On the top of a gantry's welded box beam, a guide rail and a gear rack lie side by side and must stay parallel. Design the seat for one half of their length, 1,719 mm; a similar seat continues it after a 2 mm gap. The rail is 20 mm wide, with M5 screws every 60 mm on its middle, the first 29 mm from the gap's edge. The rack is 24 mm wide, and its back lies 14.2 mm from the rail's side. Its M6 screws are 8 mm from that back, every 125 mm, the first 16.2 mm from the same edge; there are 13, as the rack ends 140 mm short of the seat's other end. Both stand at one height and screw into the beam. Running blocks overhang the rail by 12 mm, 4.6 mm above its foot. The pinion pushes the rack with up to 2.1 kN along and 0.8 kN toward the rail. Sixty a year.

Rail and rack need a common straight edge, so I put one rib between them: the rail is clamped against one flank, the rack's back against the other. The rib fills the 14.2 mm gap, and the pinion's 0.8 kN side push presses the rack onto it.

The pad is S235 flat bar, 60.3 mm wide, which can be welded to the beam. Seats and rib are milled only then, since welding would spoil a finished face.

- **Seats:** 3.5 mm thick as milled. The rail's is 21.1 mm wide and the rack's 25.0 mm, each about 1 mm wider than what it carries.
- **Rib height:** 3.5 mm, which leaves 1.1 mm under the running blocks.
- **Holes:** 29 of 5.5 mm for the rail and 13 of 6.6 mm for the rack. They are plain clearance holes, so the threads in the beam do the holding and the rib the aligning.

The part in CadQuery (millimetres):

```python
"""Near rack pad. Its origin is the middle of its underside: the gap's edge is at x = -859.5, and the rail lies on the -y side."""

import math
import cadquery as cq

CLEAR = {3: 3.4, 4: 4.5, 5: 5.5, 6: 6.6, 8: 9, 10: 11, 12: 13.5}
PAD_T, RAIL_PAD_W, RACK_PAD_W, PAD_GAP = 3.5, 22.225, 60.325, 2  # as milled; the wide one carries the front rail and the rack
DATUM_H = 3.5  # the shoulder that a size 20 rail and block ask for
RAIL_L = 3440
RAIL_Y = 78
RAIL_W = 20
RAIL_PITCH = 60
RAIL_HOLE_COUNT = 58
RAIL_HOLES = [(k - (RAIL_HOLE_COUNT - 1) / 2) * RAIL_PITCH for k in range(RAIL_HOLE_COUNT)]
PAD_L, PAD_X = (RAIL_L - PAD_GAP) / 2, (RAIL_L + PAD_GAP) / 4
CARRIAGE_X = -430
DRIVE_X = -87  # the motor's axis on the carriage
MODULE = 2
PINION_TEETH = 30
PINION_LEAD = 200
RACK_PITCH = PINION_LEAD / PINION_TEETH
PINION_R = PINION_LEAD / (2 * math.pi)
RACK_W, RACK_L, RACK_COUNT, RACK_TAIL_L = 24, 1000, 2, 1250  # the tail is bought cut to length; each length has eight screws or more, whose friction holds it
RACK_HOLE_PITCH = 125
RACK_HOLE_Y = 8
RACK_Y = -PINION_R - RACK_W + MODULE  # its back
RACK_GAP_IN_MESH = 173  # counted from the rack's far end
RACK_START = CARRIAGE_X + DRIVE_X - RACK_GAP_IN_MESH * RACK_PITCH
RACKS = [(RACK_START + k * RACK_L, RACK_L if k < RACK_COUNT else RACK_TAIL_L) for k in range(RACK_COUNT + 1)]
RACK_HOLES = [x + (k + 0.5) * RACK_HOLE_PITCH for x, length in RACKS for k in range(length // RACK_HOLE_PITCH)]
RACK_PAD_Y = (RACK_PAD_W - RAIL_PAD_W) / 2 - RAIL_Y
PAD_HOLES = [(x, -RAIL_Y, 5) for x in RAIL_HOLES] + [(x, RACK_Y + RACK_HOLE_Y, 6) for x in RACK_HOLES]  # in front: x, y, screw
DATUM_RIB = (RAIL_W / 2 - RAIL_Y - RACK_PAD_Y, RACK_Y - RACK_PAD_Y)  # the front rail is clamped against one flank, the rack's back against the other
ON_FLOOR = (True, True, False)


def rack_pad_holes(side):
    return [(x - side * PAD_X, y - RACK_PAD_Y, size) for x, y, size in PAD_HOLES if side * x > 0]


def pad_plate(width, holes):
    plate = cq.Workplane("XY").box(PAD_L, width, PAD_T, centered=ON_FLOOR)
    for size in sorted({size for _, _, size in holes}):
        plate = (
            plate.faces(">Z")
            .workplane(origin=(0, 0, 0))
            .pushPoints([(x, y) for x, y, d in holes if d == size])
            .hole(CLEAR[size])
        )
    return plate


side = 1

rib = cq.Workplane("XY", origin=(0, sum(DATUM_RIB) / 2, PAD_T)).box(
    PAD_L, DATUM_RIB[1] - DATUM_RIB[0], DATUM_H, centered=ON_FLOOR
)

result = pad_plate(RACK_PAD_W, rack_pad_holes(side)).union(rib)
```
